- Closes the inner side of a toy puppy's leg and traps the roller in its paw.
- Datum: the leg's pivot; x outward, z up. The leg's edge lies at x = 0 below z = -11.4, and at x = -2.6 above.
- The outside continues the leg's round form. Radius and z: 10.5 at -31.5, 9.9 at -25.4, 6.3 at -20.4, 6.85 at -16.2, 4.7 at -11.8.
- A 4 mm axle along x at z = -28.5 ends at x = -6.4 and takes a 2 mm screw with a 3.8 mm head. The roller beside it reaches x = -6.2.
- Two webs of the leg, 6.4 mm wide together, pass the cover's top edge and reach x = -1.45.
- The thigh's open side is 12.2 mm wide at z = -2.5 and narrows downward. A bridge of the leg crosses it from z = -2.8 to 2.8, and a 7.9 mm boss surrounds the pivot.
- A child may pull the paw sideways with 67 N.
- 800,000 a year.

The outside is given, so the work lies in holding the roller and locating on the leg. It is an ABS moulding with 1.3 mm walls, drawn straight along x.

A boss inside meets the axle's end at x = -6.4 and leaves the roller 0.2 mm of side play. The screw head sinks into a 4.2 mm well and clamps 1.4 mm of plastic. If the whole 67 N pulled on the cover, the head would press with 67 / 7.5 mm² = 9 MPa.

One screw can't stop the cover from turning. A 6.6 mm slot in its top edge therefore fits over the webs. A 1.1 mm plate rises from there and closes the lower thigh. It ends 0.2 mm under the bridge and is cut round to clear the pivot.

The model, in build123d:

```python
"""Leg cover."""

import math
from functools import cache
from build123d import *

RIB = 1.2
DRAFT = 1
PLAY = 0.1
CLEAR_D = 2.2
WELL_D = 4.2
LEG_LENGTH = 28.5
LEG_SWING = 45
PAW = [(10.5, -31.5), (9.9, -25.4), (6.3, -20.4)]  # radius and height at the rim, the flank and the top
KNEE = [(6.85, -16.2), (4.7, -11.8)]
THIGH = [(4.7, -11), (6.3, -8.4), (7.3, -2.5), (6.3, 3), (3.8, 6.4), (0, 7.6)]
THIGH_FLAT, COVER_TOP, PAW_SCREW_X = 2.6, -11.4, -7.8
LEG_WALL, THIGH_PLATE = 1.3, 1.1
WEB_HALF = 3.2
AXLE_SHOULDER_D = 6.2
PEG_D = 7.8
PEG_FLANGE_D = 10.2
STOP_WIDTH = 2
FAR = 70


def block(x0, x1, y0, y1, z0, z1):
    return Solid.make_box(abs(x1 - x0), abs(y1 - y0), abs(z1 - z0), Plane((min(x0, x1), min(y0, y1), min(z0, z1))))


def rod(d, start, way, length):
    return Solid.make_cylinder(d / 2, length, Plane(start, z_dir=way))


def pin(x, y, d, z0, z1):
    return rod(d, (x, y, z0), (0, 0, z1 - z0), abs(z1 - z0))


def post(x, y, d, z0, z1, draft=DRAFT):
    return Solid.make_cone(d / 2 + math.tan(math.radians(draft)) * abs(z1 - z0), d / 2, abs(z1 - z0), Plane((x, y, z0), z_dir=(0, 0, z1 - z0)))


ACROSS_LEG = Plane.YZ  # its z is the leg's x, and its y the leg's z


@cache
def leg_form(wall=0):
    """Paw, knee and thigh, turned about the leg's axis; with wall, the room inside, open at the sole."""
    (rim, sole), flank, ankle = PAW
    knee, cuff = KNEE
    ankle, cuff = (ankle[0] - wall, ankle[1] - 0.7 * wall), (cuff[0] - wall, cuff[1] - 0.3 * wall)
    thigh = [(r - wall * min(r / 5, 1), z - wall * max(z, 0) / THIGH[-1][1]) for r, z in THIGH]
    with BuildPart() as form:
        with BuildSketch(Plane.XZ):
            with BuildLine():
                Polyline(thigh[-1], (0, sole), (rim - wall, sole))
                ThreePointArc((rim - wall, sole), (flank[0] - wall, flank[1] - 0.3 * wall), ankle)
                ThreePointArc(ankle, (knee[0] - wall, knee[1]), cuff)
                Line(cuff, thigh[0])
                Spline(thigh, tangents=((0.6, 0.8), (-1, 0)), tangent_scalars=(1, 1))
            make_face()
        revolve(axis=Axis.Z)
    return form.part


def thigh_opening(wall):
    """The outline of the thigh's open side, which the cover's plate closes."""
    return (leg_form(wall) & Plane.YZ * Face.make_rect(FAR, FAR) & block(-1, 1, -FAR, FAR, COVER_TOP - 1, FAR)).face()


def wing_reach():
    """How far the bridge across the leg's open side stands above and below the pivot."""
    apex, swing = STOP_WIDTH / 2, math.radians(LEG_SWING)
    return math.sqrt(PEG_FLANGE_D ** 2 / 4 - apex ** 2) * math.cos(swing) - apex * math.sin(swing)


with BuildPart() as room:
    add(leg_form(LEG_WALL))
    add(block(-FAR, FAR, -FAR, FAR, COVER_TOP - PLAY - RIB, FAR), mode=Mode.SUBTRACT)
    add(ACROSS_LEG * post(0, -LEG_LENGTH, AXLE_SHOULDER_D + 0.2, -12, PAW_SCREW_X + RIB + 0.2), mode=Mode.SUBTRACT)
    add(block(THIGH_PLATE - THIGH_FLAT, 0, -WEB_HALF - PLAY, WEB_HALF + PLAY, COVER_TOP - 2, COVER_TOP))  # fits over the leg's webs, which locate it
with BuildPart() as cover:
    add(leg_form())
    add(block(-FAR, 0, -FAR, FAR, -FAR, COVER_TOP - PLAY), mode=Mode.INTERSECT)
    extrude(Pos(-THIGH_FLAT, 0, 0) * thigh_opening(LEG_WALL), amount=THIGH_PLATE, dir=(1, 0, 0))
    add([room.part, block(-FAR, FAR, -FAR, FAR, -wing_reach() - 2 * PLAY, FAR)], mode=Mode.SUBTRACT)
    holes = [pin(0, 0, PEG_D + 0.4, -4, 0), pin(0, -LEG_LENGTH, WELL_D, -12, PAW_SCREW_X), pin(0, -LEG_LENGTH, CLEAR_D, -12, 0)]
    add([ACROSS_LEG * hole for hole in holes], mode=Mode.SUBTRACT)

result = cover.part
```
